- The body of a mower's drive wheel, visible from outside. Datum: its outer face; depths run inward.
- A steel hub drives it: a hexagon 19 mm across flats, corners rounded 1.5 mm, from 10.2 to 22.2 mm deep. A 15.5 mm collar on it ends 7 mm deep, under a 22 mm washer.
- A rubber tyre goes round it, from 3.2 to 35 mm deep. Its free bore is about 185 mm, to be stretched by 2 mm on the radius. It has six keyways, 2.5 mm wide.
- A ring closes the back at 35 mm, with six 2.9 mm screws on a 136 mm circle.
- A cap of 50.8 mm covers the washer. Its rim rests 7 mm deep, and three snap arms catch behind a 3.2 mm floor.
- Peak torque 7 N m; load 99 N.
- Sun, wet grass.
- We need 16,000 a year.

The disc must carry torque, hold a tyre and look finished in the sun, which suits an ASA moulding. It is a drum open at the back, with walls of 3.2 mm, so the core pulls straight out. Draft inside and out thins the drum's wall to 2.5 mm at its open edge.

The drum is 189 mm across at the front and tapers by 0.6°. A 194 mm rim keeps the tyre from coming off outward, and six keys keep it from slipping round.

The hexagon is tight only over its first 6 mm; behind that it widens as a lead-in for pressing. At 7 N m the loaded half of each flat carries about 380 N on 28 mm²: 14 MPa on average and about twice that at the corner, still below ASA's yield.

The face is dished 12 mm deep and leaves three forked spokes. Behind it, six ribs run from the hub to the screw bosses and stiffen the face. Three windows in the cap's seat let its arms through and let mould halves meet there, so the catches need no slides. The rim also has 32 small holes.

The part in CadQuery (millimetres):

```python
"""Wheel disc. z = 0 is its outer face and z points outward, so depths are negative; x runs along a spoke."""

import math
import cadquery as cq

DRAFT = 0.6
SMALL_BOSS_D = 6.4
SMALL_PILOT_D = 2.3
DISC_R = 97
DISC_WALL = 3.2
DRUM_R, DRUM_END, TYRE_KEYS = 94.5, -35, 6
BACK_SCREW_R = 68
BACK_SCREWS = 6
DISH_R, DISH_DEPTH, DISH_TAPER = 80.5, 12, 18
SPOKE_WIDTH, SPOKE_BLEND, FORK_POCKET, FORK_POCKET_R, FORK_POCKET_DEPTH = 37, 54, (42, 23), 55, 10
SPOKE_FALL, SPOKE_ROUND = 4, 2.4
RIM_HOLES, RIM_HOLE_R, RIM_HOLE_D, RIM_HOLE_AT = 32, 89, 2.8, 3
LUG_AT = 10
CAP_R, CAP_SEAT, CAP_PLAY = 25.4, 7, 0.45
CAP_WALL = 1.1
HUB_AF = 19
HUB_LENGTH = 12
HUB_COLLAR = 15.5
HUB_PRESS = 0.08
HUB_LAND = 6


def tan(degrees):
    return math.tan(math.radians(degrees))


def rounded(size, radius, grow=0.0):
    """A sketch: a rectangle with round corners, grown all round."""
    return cq.Sketch().rect(size[0] + 2 * grow, size[1] + 2 * grow).vertices().fillet(radius + grow)


def around(shape, radius, count, start=0):
    """Copies of a shape, turned about z."""
    return cq.Workplane("XY").polarArray(radius, start, 360, count).eachpoint(shape)


def peg(d, z0, z1, draft=0.0):
    """A round boss or core pin, d across at z0, that narrows toward z1 by its draft (widens, if that is negative)."""
    base, direction = cq.Vector(0, 0, z0), cq.Vector(0, 0, math.copysign(1, z1 - z0))
    length = abs(z1 - z0)
    if draft:
        return cq.Solid.makeCone(d / 2, d / 2 - length * tan(draft), length, base, direction)
    return cq.Solid.makeCylinder(d / 2, length, base, direction)


def hexagon(af, z, deep, taper=0.0):
    """A hexagonal core pin with a corner on x, af across flats at z, that narrows downward by its taper (widens, if that is negative)."""
    corners = 1 / math.cos(math.radians(30))
    return (
        cq.Workplane("XY", origin=(0, 0, z))
        .polygon(6, af * corners)
        .workplane(offset=-deep)
        .polygon(6, (af - 2 * deep * tan(taper)) * corners)
        .loft(ruled=True)
    )


def rib(x0, x1, thick, z0, z1):
    """A drafted rib along x, thick at its root z0."""
    lean = abs(z1 - z0) * tan(DRAFT)
    ends = ((z0, x0, x1, thick / 2), (z1, x0 + lean, x1 - lean, thick / 2 - lean))
    return cq.Solid.makeLoft(
        [cq.Wire.makePolygon([(a, -t, z), (b, -t, z), (b, t, z), (a, t, z)], close=True) for z, a, b, t in ends],
        True,
    )


def spokes(depth):
    """The three forked spokes and their hub, depth below their outer face. They fall toward the rim."""
    side, slope = depth / math.cos(math.radians(DISH_TAPER)), tan(DISH_TAPER)
    floor, reach = -DISH_DEPTH - depth - 1, DISH_R + 12
    half = SPOKE_WIDTH / 2 - floor * slope - side

    points = []
    for turn in (0, 120, 240):
        c, s = math.cos(math.radians(turn)), math.sin(math.radians(turn))
        for x, y in ((reach, -half), (reach, half), (half * tan(30), half)):
            points.append((x * c - y * s, x * s + y * c))
    star = (
        cq.Sketch()
        .polygon(points + points[:1])
        .vertices(cq.selectors.BoxSelector((-40, -40, -1), (40, 40, 1)))
        .fillet(SPOKE_BLEND + side)
    )

    def fall(r):
        return (r, -depth - SPOKE_FALL * (r - CAP_R) / (DISH_R - CAP_R))

    top = (
        cq.Workplane("XZ")
        .polyline([(0, floor), fall(0), fall(2 * reach), (2 * reach, floor)])
        .close()
        .revolve(360, (0, 0), (0, 1))
        .rotate((0, 0, 0), (0, 0, 1), 60)
    )
    deep = FORK_POCKET_DEPTH + depth
    pocket = (
        cq.Workplane("XY")
        .placeSketch(
            rounded(FORK_POCKET, 5, side),
            rounded(FORK_POCKET, 5, side - deep * slope).moved(cq.Location(cq.Vector(0, 0, -deep))),
        )
        .loft()
    )
    body = (
        cq.Workplane("XY", origin=(0, 0, floor))
        .placeSketch(star)
        .extrude(2 - floor, taper=DISH_TAPER)
        .intersect(top)
        .cut(around(pocket.val(), FORK_POCKET_R, 3))
    )
    if not depth:
        body = body.faces(">Z").edges("not %LINE").fillet(SPOKE_ROUND)
    return body


def disc_body(depth):
    """The wheel disc as one solid, depth below its outer face."""
    dish = peg(2 * (DISH_R + depth / math.cos(math.radians(DISH_TAPER)) + 3 * tan(DISH_TAPER)), 3, -DISH_DEPTH - depth, DISH_TAPER)
    body = cq.Workplane(obj=peg(2 * (DRUM_R - depth), -depth, DRUM_END - depth, -DRAFT if depth else DRAFT))
    if not depth:
        body = body.union(cq.Workplane(obj=peg(2 * DISC_R, -DISC_WALL, 0, 1)))
    return (
        body
        .cut(cq.Workplane(obj=dish).cut(spokes(depth)))
        .cut(cq.Workplane(obj=peg(2 * (CAP_R + CAP_PLAY + depth * 0.8), 0, -CAP_SEAT - depth, 1)))
    )


def cap_windows():
    """Three windows in the floor of the cap's seat, for its snap arms."""
    inner, outer = CAP_R - CAP_WALL - 1.1, CAP_R + CAP_PLAY - CAP_SEAT * tan(1)
    sector = (
        cq.Workplane("XZ")
        .polyline([(inner, -CAP_SEAT), (outer, -CAP_SEAT), (outer, -CAP_SEAT - DISC_WALL - 0.5), (inner, -CAP_SEAT - DISC_WALL - 0.5)])
        .close()
        .revolve(22, (0, 0), (0, 1))
        .rotate((0, 0, 0), (0, 0, 1), -11)
    )
    return around(sector.val(), 0, 3)


def at_back_screws(shape):
    return around(shape, BACK_SCREW_R, BACK_SCREWS, 30)


web, back = -CAP_SEAT - DISC_WALL, -CAP_SEAT - DISC_WALL - HUB_LENGTH + 1
room = (
    disc_body(DISC_WALL)
    .cut(hexagon(HUB_AF + 6, web + 1, web + 1 - back, DRAFT))
    # ribs from the hub to the bosses for the back ring
    .cut(around(rib(HUB_AF / 2 + 1, BACK_SCREW_R - 2, 2.1, -1, back + 1), 0, BACK_SCREWS, 30))
    .cut(at_back_screws(peg(SMALL_BOSS_D - 0.4, DRUM_END, -DISH_DEPTH - 1, -DRAFT)))
)

disc = (
    disc_body(0)
    .faces(">Z").edges(cq.selectors.RadiusNthSelector(-1)).chamfer(0.8)
    # keys for the tyre
    .union(around(rib(DRUM_R - 1, DRUM_R + 1.8, 2.4, -DISC_WALL + 0.5, DRUM_END + 5), 0, TYRE_KEYS, LUG_AT))
    .cut(room)
)
for z, deep, taper in ((web, HUB_LAND, 0), (web - HUB_LAND, HUB_LENGTH, -DRAFT), (back + 1, 1.1, -30)):  # the hub is pressed into a land, behind a drafted lead-in
    disc = disc.cut(hexagon(HUB_AF - HUB_PRESS, z, deep, taper))
disc = (
    disc
    .cut(cq.Workplane(obj=peg(HUB_COLLAR - HUB_PRESS, web - 1, 0)))
    .cut(cq.Workplane(obj=peg(HUB_COLLAR + 0.6, web, web + 0.7, 30)))
    .cut(cap_windows())
    .cut(at_back_screws(peg(SMALL_PILOT_D + 0.15, DRUM_END, -DISH_DEPTH - DISC_WALL - 1, 0.5)))
    .cut(around(peg(RIM_HOLE_D, 1, -DISC_WALL), RIM_HOLE_R, RIM_HOLES, RIM_HOLE_AT))
)

result = disc
```
